A lifting mast runs on two shafts inside a fixed aluminium tube. This part closes the tube's top and holds the upper guides. Datum: tube axis, top edge; x runs through both shafts.

- Tube: 135 mm outside, top bored to 129 mm for a depth of 8 mm.
- 16 mm shafts at x = ±40. Each runs in a flanged ball bushing: body 28 mm across and 31 mm long, flange 37 mm square on top, four M4 screws on a 38 mm circle at 45 degrees.
- The bushings must line up with a second pair about 315 mm below.
- Passing through: an actuator 35 mm across on the axis, a gas spring 19 mm across at y = −38, and leads in a snap bush for a 20 mm hole at y = 33.
- A person leaning on the mast puts 43 Nm on it, or 135 N sideways here.
- 120 a year.

The load is small; alignment is the real task. The part is a disc of 6061-T6, 8 mm thick to fill the bored seat, and welded into the tube. At 128.7 mm it drops in with 0.15 mm a side.

Welding moves holes, so the laser cuts the bushing holes to only 25 mm. After welding, both seats are spot-faced 1 mm deep over a 39 mm square and bored to 28.04 mm, in line with the lower pair. The flanges then sit square to the shafts. Their M4 threads are tapped in the same step and keep 7 mm of depth.

The other holes come from the laser: 35.6 mm for the actuator, 22 mm for the gas spring and 20 mm for the leads' bush. Between actuator and leads a web of 5.2 mm remains.

CAD program (CadQuery, mm):

```python
"""Mast head. z = 0 is its underside; the tube's top edge lies at z = 8."""

import math
import cadquery as cq

SIDES = (1, -1)


def circle(radius, count, start=0):
    angles = [math.radians(start + 360 * k / count) for k in range(count)]
    return [(radius * math.cos(a), radius * math.sin(a)) for a in angles]


THICK_T = 8
GUIDE_X = 40
BUSHING_D = 28
BUSHING_SCREWS = circle(19, 4, 45)
ACTUATOR_D = 35
MAST_LEAD = (0, 33)
MAST_LEAD_D = 20
GAS_SPRING_AT = (0, -38)
GAS_SPRING_D = 19
MAST_SEAT = 129
BUSHING_SEAT = BUSHING_D + 0.04
SPOT_FACE = (39, 6)
SPOT_DEPTH = 1

GUIDES = [(s * GUIDE_X, 0) for s in SIDES]
BUSHING_HOLES = [(gx + px, gy + py) for gx, gy in GUIDES for px, py in BUSHING_SCREWS]


def bushing_seats(body):
    """Spot-faced, bored and tapped once foot and head are welded to the tube, so that the four bushings stand in line."""
    spot_faces = (
        cq.Workplane("XY", origin=(0, 0, THICK_T - SPOT_DEPTH))
        .pushPoints(GUIDES)
        .rect(SPOT_FACE[0], SPOT_FACE[0])
        .extrude(SPOT_DEPTH)
        .edges("|Z")
        .fillet(SPOT_FACE[1])
    )
    return (
        body.cut(spot_faces)
        .faces(">Z")
        .workplane(origin=(0, 0, THICK_T))
        .pushPoints(GUIDES)
        .hole(BUSHING_SEAT)
        .pushPoints(BUSHING_HOLES)
        .hole(4)
    )


def mast_head_blank():
    return (
        cq.Workplane("XY")
        .circle((MAST_SEAT - 0.3) / 2)
        .circle((ACTUATOR_D + 0.6) / 2)
        .pushPoints([MAST_LEAD])
        .circle(MAST_LEAD_D / 2)
        .pushPoints([GAS_SPRING_AT])
        .circle((GAS_SPRING_D + 3) / 2)
        .extrude(THICK_T)
    )


def make_mast_head():
    return bushing_seats(mast_head_blank())


result = make_mast_head()
```
